A rod keeps a robot's gripper level. Its lower end needs a fixed point on the carriage that carries the front arm, and moving that point slightly sets the level.

Datum: the arm's foot pivot; x forward, y up, distances sideways from the arm's middle.
1. The carriage's top is at y = -56 and runs from x = -54 to 132. It is 20 mm thick and has two M10 threads for this part, at x = -18 and 39, 99.5 mm from the middle.
2. The rod's pin is at x = -130, y = 75. It is an M16 bolt, and the rod's joint bears on a face 112 mm from the middle.
3. The arm's pivot cap reaches out to 83.3 mm.
4. The point must shift at least 1.5 mm each way along x. A fixed lug at x = 84 has a hole for an M6 adjusting screw, 6 mm above the carriage.
5. The rod pulls or pushes with up to 4 kN in any direction in its plane, 29 mm outside the part's middle.
6. 200 a year.

The pin stands 131 mm above the carriage and 76 behind its rear edge, so the part is a foot with a leaning neck. One 25 mm plate of S235, laser-cut, gives the whole outline. It stands from 87 to 112 mm and clears the pivot cap by 3.7.

The neck is about 62 wide at its root. 4 kN at 115 mm bends it with 29 MPa, and the rod's 29 mm offset adds about 18 sideways, which mild steel bears easily.

The foot is 164 long and 50 high. Two M10 x 70 screws go down through 13.5 mm holes, which leave 1.75 mm of shift each way. The adjusting screw enters an M6 thread in the front end, at x = 80, and pulls the part forward before the M10s are tightened. It cannot push: to go back, it is slackened and the part is slid back by hand, with the gripper propped up.

The rear M10 hole sets the foot's height, since only 11.5 of its 25 mm are left there. When the rod pulls up and forward, 4 kN at 154 mm bends this section with 129 MPa, and S235 of this thickness yields at 225. A foot only 30 high would be bent with 374 MPa and give way.

The pin's bolt screws straight into the plate. Holes and threads are made in a jig.

CAD program (FreeCAD, mm):

```python
"""Levelling anchor."""

import FreeCAD as App
import Part
from FreeCAD import Vector

PITCH = {3: 0.5, 4: 0.7, 5: 0.8, 6: 1, 8: 1.25, 10: 1.5, 12: 1.75, 16: 2, 20: 2.5}  # ISO 261, coarse
REAR_PIN = (-130, 75)
LUG_H = 56
MOTOR_PLATE = (192, 130, 12)
CRANK_T = 25
ANCHOR_BOLTS, ANCHOR_FOOT, ADJUSTER_X = (-18, 39), 50, 80  # the foot's height makes up for what the rear bolt's hole takes away


def drill(part, spots, direction, d, depth):
    """Holes in the part, each from its spot along direction."""
    return part.cut([Part.makeCylinder(d / 2, depth, spot, direction) for spot in spots])


def tap(part, spots, direction, d, depth):
    """Blind tapped holes; the tap drill goes three pitches further."""
    part = drill(part, spots, direction, d, depth)
    return drill(part, spots, direction, d - PITCH[d], depth + 3 * PITCH[d])


def plate(points, t):
    """A plate with its outline through (x, y) or (x, y, corner radius)."""
    corners = [Vector(p[0], p[1], 0) for p in points]
    solid = Part.Face(Part.makePolygon(corners + corners[:1])).extrude(Vector(0, 0, t))
    for x, y, radius in (p for p in points if len(p) == 3):
        middle = Vector(x, y, t / 2)
        solid = solid.makeFillet(radius, [e for e in solid.Edges if e.CenterOfMass.distanceToPoint(middle) < 0.001])
    return solid


def make_levelling_anchor():
    """Slides on the reach carriage under its adjusting screw, to set the flange level.
    x and y count from the arm's foot pivot; z = 0 is the outer face, 112 from the arm's middle, and z points in toward it."""
    (x, y), top, t = REAR_PIN, ANCHOR_FOOT - LUG_H, CRANK_T
    part = plate([(-84, -LUG_H), (ADJUSTER_X, -LUG_H), (ADJUSTER_X, top), (-42, top, 6), (x + 28, y + 22, 20), (x - 30, y + 22, 20), (x - 20, y - 22, 20)], t)
    part = drill(part, [Vector(x, y, t)], Vector(0, 0, -1), 16, t)
    part = drill(part, [Vector(at, top, t / 2) for at in ANCHOR_BOLTS], Vector(0, -1, 0), 13.5, ANCHOR_FOOT)
    return tap(part, [Vector(ADJUSTER_X, MOTOR_PLATE[2] / 2 - LUG_H, t / 2)], Vector(-1, 0, 0), 6, 18)


result = make_levelling_anchor()
Part.show(result)
```
